- A fixed pivot on which levers of a small automaton swing a few degrees, thousands of times.
- Datum: the face on which it stands, with an M1.6 tapped hole; the thinnest plate there is 1.6 mm.
- What turns on it: brass pipes with a bore of 2.4 mm and 5.9 mm of length in all. They need about 0.1 mm of end play and may not come off.
- At one of its three places a second pipe turns on the first. This one is 4.25 mm inside and 5.16 outside, and ends level with it. It must be kept on too.
- Side load up to about 10 N, at most 4 mm above the face.
- It must come out with a screwdriver for cleaning.
- Three in each product, so 600 a year.

A lever clamped under a bare screw would either bind or rattle. This sleeve takes the screw's clamping force itself, so the pipes keep their play however hard the screw is turned.

It is a steel tube of 2.36 mm, which leaves 0.04 mm in the brass pipes. A flange begins 6.0 mm above the face and so gives 0.1 mm of end play. The flange is 5.2 mm across to cover the outer pipe as well, and 0.4 mm thick. With this size one sleeve serves all three places.

The whole length is 6.4 mm. An 8 mm screw through the 1.65 mm bore then leaves 1.6 mm of thread, just the thickness of the thinnest plate. At the one place where a 0.3 mm washer lies under the screw's head, 1.3 mm remains.

At 10 N and 4 mm the tube sees about 41 MPa at its foot. Plain C45 is ample, and a good partner for brass. The sleeve is turned from bar and drilled, with a small lead-in at the foot.

The model, in FreeCAD:

```python
"""Long sleeve."""

import FreeCAD as App
import Part
from FreeCAD import Vector

RUN = 0.04
SHAKE = 0.05
DECK_T = 1.6
STUD_D = 2.4
LONG_PIPE = 5.9
SLEEVE_BORE = 1.65
LONG_SLEEVE = 8 - DECK_T  # leaves one diameter of thread
START_PIPE_SEAT = 5.2


def rod(d, z0, z1):
    return Part.makeCylinder(d / 2, z1 - z0, Vector(0, 0, z0))


def lead_in(part, size, *ends):
    """Chamfers the outer edge at each of these heights."""
    for z in ends:
        circles = [e for e in part.Edges
                   if isinstance(e.Curve, Part.Circle) and abs(e.CenterOfMass.z - z) < 1e-4]
        part = part.makeChamfer(size, [max(circles, key=lambda e: e.Curve.Radius)])
    return part


bearing = LONG_PIPE
length = LONG_SLEEVE
flange = START_PIPE_SEAT

stud = rod(STUD_D - RUN, 0, length)
stud = stud.fuse(rod(flange, bearing + 2 * SHAKE, length)).removeSplitter()
stud = lead_in(stud, 0.12, 0)
stud = stud.cut(rod(SLEEVE_BORE, 0, length))

result = stud
Part.show(result)
```
